A pipe crawler's electronics lie in a milled aluminium body with a flat top, 221 x 44 mm, and this part closes it. The body has an O-ring groove round its 194 x 26 mm opening and ten tapped M2.5 holes, 5.3 mm deep; from the middle of the top they lie at 0 and ±54 mm along with ±18.5 mm across, and at ±107 mm along with ±17 mm across. The closed body is tested with 1 bar inside and works under sewage in a 100 mm bore whose axis lies 24 mm below the joint; 200 a year are needed, and our own workshop opens them for repair.

The test pressure acts inside the O-ring, about 198 x 30 mm, so it lifts the lid with 0.1 × 198 × 30 = 600 N, or 60 N a screw. Across the 37 mm between the screw rows, a 4 mm plate sees only about 6 MPa from that.

I mill it from 6061-T6 flat bar and anodise it, the same metal as the body, so the two make no galvanic pair. The underside stays flat, since the groove is in the body.

Counterbores 2.5 mm deep bring the M2.5 cap heads level with the top face and leave 1.5 mm under them. An M2.5 x 6 screw then reaches 4.5 mm into its thread. The long edges are bevelled 4.5 mm wide at 30°, which adds 2 mm of clearance to the pipe's wall there. The middle screws' heads stand out of the bevel and then come closest.

CAD program (build123d, mm):

```python
"""Cover."""

import math
from build123d import *

CLEARANCE = {2.5: 2.9, 3: 3.4, 4: 4.5}
SMALL = 2.5
LENGTH, WIDTH = 221, 44
CORNER_CHAMFER, SEAM_CHAMFER = 1, 0.3
END_X = LENGTH / 2
COVER_T = 4
COVER_BEVEL, COVER_BEVEL_ANGLE = 4.5, 30
COVER_SCREW_PITCH, COVER_SCREW_Y = 54, 18.5
CORNER_SCREW_X, CORNER_SCREW_Y = 107, 17
COVER_BORE_D, COVER_BORE_DEPTH = 5.4, 2.5
COVER_SCREWS = [(k * COVER_SCREW_PITCH, s * COVER_SCREW_Y) for s in (-1, 1) for k in (-1, 0, 1)]
COVER_SCREWS += [(k * CORNER_SCREW_X, s * CORNER_SCREW_Y) for s in (-1, 1) for k in (-1, 1)]
UP = (Align.CENTER, Align.CENTER, Align.MIN)

with BuildPart() as cover:
    Box(LENGTH, WIDTH, COVER_T, align=UP)
    chamfer(cover.edges().filter_by(Axis.Z), CORNER_CHAMFER)
    chamfer(cover.edges().group_by(Axis.Z)[0], SEAM_CHAMFER)
    drop = COVER_BEVEL * math.tan(math.radians(COVER_BEVEL_ANGLE))
    for plane, half, across, down in ((Plane.YZ, WIDTH / 2, COVER_BEVEL, drop), (Plane.XZ, END_X, CORNER_CHAMFER, CORNER_CHAMFER)):
        with BuildSketch(plane):
            Polygon((half, COVER_T), (half - across, COVER_T), (half, COVER_T - down), align=None)
            mirror(about=Plane.YZ)
        extrude(amount=END_X, both=True, mode=Mode.SUBTRACT)  # long bevels clear the pipe's crown; the ends are chamfered
    with Locations(*[(x, y, COVER_T) for x, y in COVER_SCREWS]):
        CounterBoreHole(CLEARANCE[SMALL] / 2, COVER_BORE_D / 2, COVER_BORE_DEPTH)

result = cover.part
```
